- The cap closes the top of a vertical tube on a vacuum valve, holds the upper end of a metal bellows and carries the bush that guides the stem.
- Datum: the tube's top end, 38 mm outside and 35 mm inside.
- The 316L bellows, 33 mm outside and 17 mm inside, ends 3 mm below the datum. Vacuum is outside it, room air inside.
- The stem is 11.92 mm in diameter. Its bush is 14 mm outside and 14 mm long, and goes in from above after the bellows is joined.
- With the valve open, a disc on the stem rises to 14 mm below the datum.
- Moving parts above leave 3 mm over the datum.
- The bush passes on up to 1.1 kN sideways.
- Each stroke moves about 10 cm³ of air in or out of the bellows, in as little as 1 s.
- 200 °C bake; helium-tight joints.
- Yearly need: 300.

Turned from 316L, the cap matches the bellows it is welded to.

A 33 mm lip takes the bellows and passes down the 35 mm tube with 1 mm all round, open to the vacuum. Above it a 38 mm rim, 2 mm thick, butts on the tube's end. A register of 34.9 mm, 0.5 mm long, centres the cap and melts into the root of the weld, so no crevice is left.

A 14 mm bush does not fit in the 5 mm plate, so a 16 mm hub reaches 10 mm down inside the bellows. It clears the 17 mm bore by 0.5 mm and the risen disc by 1 mm. A 1 mm shoulder at its foot stops the bush.

The hub's wall is 1 mm. With all 1.1 kN at the bush's lower end, 9 mm below the plate, it sees 9.9 N·m on 166 mm³, or 60 MPa.

A 2 mm breather beside the hub passes 10 cm³/s at about 3 m/s.

CAD program (OpenSCAD, mm):

```openscad
// Tube cap. z = 0 is the bellows' upper end; the tube's top end, the datum, is at z = 3.

$fn = 96;

VENT_D = 2;
STEM_D = 12;
BELLOWS_OD = 33;
TUBE_OD = 38;
TUBE_ID = 35;
CAP_T = 5;
CAP_RIM = 2;
CAP_REGISTER = 0.5;
HUB_D = 16;
HUB_L = 10;
BUSH_OD = 14;
BUSH_L = 14;
BREATHER = [0, (HUB_D + VENT_D) / 2 + 0.1];  // lets room air in and out of the bellows
eps = 0.01;

module disc(d, z0, z1) {
    translate([0, 0, z0])
        cylinder(d = d, h = z1 - z0);
}

difference() {
    union() {
        disc(BELLOWS_OD, 0, CAP_T);  // weld lip for the bellows
        disc(TUBE_ID - 0.1, CAP_T - CAP_RIM - CAP_REGISTER, CAP_T);  // melts into the butt weld's root
        disc(TUBE_OD, CAP_T - CAP_RIM, CAP_T);
        disc(HUB_D, -HUB_L, eps);
    }
    disc(STEM_D + 0.6, -HUB_L - eps, CAP_T + eps);
    disc(BUSH_OD, CAP_T - BUSH_L, CAP_T + eps);
    translate(BREATHER)
        disc(VENT_D, -eps, CAP_T + eps);
}
```
